In a hobby servo this gear takes the motor's drive and passes it on at 5:1 twice over: it turns at a fifth of motor speed, and the next gear at a fifth of its own. Heights are above the deck, in mm.

- Axle Ø1.5, pressed in after the gear is in place. Round it the deck has a thrust boss Ø3.7, 0.5 high.
- Motor pinion: brass, 10 teeth, module 0.3, 20°, shift +0.38, 9 away, up to 1.6.
- Next wheel: acetal, 50 teeth, module 0.3, 20°, shift −0.38, also 9 away on the same side, from 1.65 to 3.25.
- Another gear on the axle starts at 3.7.
- 2,900 rpm; tooth force on the next wheel 7 N at stall.
- 200,000 a year, greased.

Wheel and pinion in one piece, running between brass and acetal, point to injection-moulded nylon: PA6 slides well on both.

The wheel has 50 teeth and a 0.9 mm face. It runs 0.3 mm above the deck and ends 0.45 mm below the next wheel. The pinion has 10 teeth, shifted outward by 0.38 module to thicken its roots, and ends 0.05 mm below the gear above.

The bore is Ø1.53 mm and 3.1 mm long. Under it a cup, Ø4 × 0.25 mm, drops over the thrust boss and keeps the gear nearly centred until the axle is pressed through.

If one pinion tooth takes 7 N at its tip, the root bears 6 × 7 × 0.50 / (1.6 × 0.56²) = 42 MPa. That is safe for dry nylon but close to the yield of damp nylon, so stall must stay brief. The sprue is cut off in a 0.2 mm well, so its stub cannot rub.

The part in CadQuery (millimetres):

```python
"""First gear. Lies lowest on its axle, the long pin, which is pressed in through it from above.
z = 0 is the gear's underside, 0.3 above the deck; the motor pinion and the next wheel lie toward -y."""

import math
import cadquery as cq


class Stage:
    def __init__(self, module, pinion, wheel, angle, shift, face, backlash, favour):
        self.module, self.pinion, self.wheel, self.angle = module, pinion, wheel, angle
        self.shift, self.face, self.backlash, self.favour = shift, face, backlash, favour


SEAM_HIGH = 24
STAGE_1 = Stage(0.3, 10, 50, angle=20, shift=0.38, face=0.9, backlash=0.06, favour=0)  # module 0.3 is the finest hob
STAGE_2 = Stage(0.3, 10, 50, angle=20, shift=0.38, face=1.6, backlash=0.04, favour=0)
THRUST_GAP = 0.05
GEAR_GAP = 0.45
GEAR_1_Z = SEAM_HIGH + 0.3  # undersides
GEAR_2_Z = GEAR_1_Z + STAGE_1.face + GEAR_GAP
GEAR_3_Z = GEAR_2_Z + STAGE_2.face + GEAR_GAP
GEAR_1_H = GEAR_3_Z - THRUST_GAP - GEAR_1_Z
CUP_D, CUP_H = 4, 0.25  # under gear 1, which it pilots on the boss of the long pin
WELL_D, WELL_H = 1.9, 0.2  # the sprue is cut off in a well, so that its stub stays under the face
GEAR_1_GATE_R = 3.6
PIN_D = 1.5
PIN_PLAY = 0.03
PIN_LEAD = 0.15


def polar(radius, angle):
    return radius * math.cos(angle), radius * math.sin(angle)


def gear_outline(stage, teeth, shift, thicker, first_tooth):
    """Involute spur teeth with full-round roots; first_tooth is the direction of one tooth, in degrees."""
    module, alpha, pitch_r = stage.module, math.radians(stage.angle), stage.module * teeth / 2
    base_r, tip_r, root_r = pitch_r * math.cos(alpha), pitch_r + module * (1 + shift), pitch_r - module * (1.25 - shift)
    start_r = max(base_r, root_r + module * (1 - math.sin(alpha)) * 0.7)
    mid_r = start_r + 0.4 * (tip_r - start_r)
    thickness = module * (math.pi / 2 + 2 * shift * math.tan(alpha)) + thicker

    def half(radius):
        roll = math.acos(min(base_r / radius, 1))
        return thickness / (2 * pitch_r) + math.tan(alpha) - alpha - math.tan(roll) + roll

    step, foot = 2 * math.pi / teeth, half(start_r)
    first = math.radians(first_tooth)
    outline = cq.Workplane("XY").moveTo(*polar(start_r, first - foot))
    for k in range(teeth):
        middle = first + k * step
        outline = (
            outline
            .threePointArc(polar(mid_r, middle - half(mid_r)), polar(tip_r, middle - half(tip_r)))
            .threePointArc(polar(tip_r, middle), polar(tip_r, middle + half(tip_r)))
            .threePointArc(polar(mid_r, middle + half(mid_r)), polar(start_r, middle + foot))
            .threePointArc(polar(root_r, middle + step / 2), polar(start_r, middle + step - foot))
        )
    return outline.close()


def pinion_outline(stage, toward):
    """The stage's pinion, with a tooth toward its wheel."""
    return gear_outline(stage, stage.pinion, stage.shift, stage.favour, toward)


def wheel_outline(stage, toward):
    """The stage's wheel, with a gap toward its pinion."""
    return gear_outline(stage, stage.wheel, -stage.shift, -stage.favour - stage.backlash, toward + 180 / stage.wheel)


def bore(diameter, z0, z1, mouths, lead):
    """A cutter for a round hole from z0 to z1, with a lead-in at each height in mouths."""
    r = diameter / 2
    low = [(r + lead, z0), (r, z0 + lead)] if z0 in mouths else [(r, z0)]
    high = [(r, z1 - lead), (r + lead, z1)] if z1 in mouths else [(r, z1)]
    return (
        cq.Workplane("XZ")
        .polyline([(0, z0), *low, *high, (0, z1)])
        .close()
        .revolve(360, (0, 0, 0), (0, 1, 0))
    )


well = cq.Workplane("XY").center(GEAR_1_GATE_R, 0).circle(WELL_D / 2).extrude(WELL_H)

gear = (
    wheel_outline(STAGE_1, -90).extrude(STAGE_1.face)
    .union(pinion_outline(STAGE_2, -90).extrude(GEAR_1_H))
    .cut(bore(CUP_D, 0, CUP_H, [0], PIN_LEAD))
    .cut(bore(PIN_D + PIN_PLAY, CUP_H, GEAR_1_H, [GEAR_1_H], PIN_LEAD))
    .cut(well)
)

result = gear
```
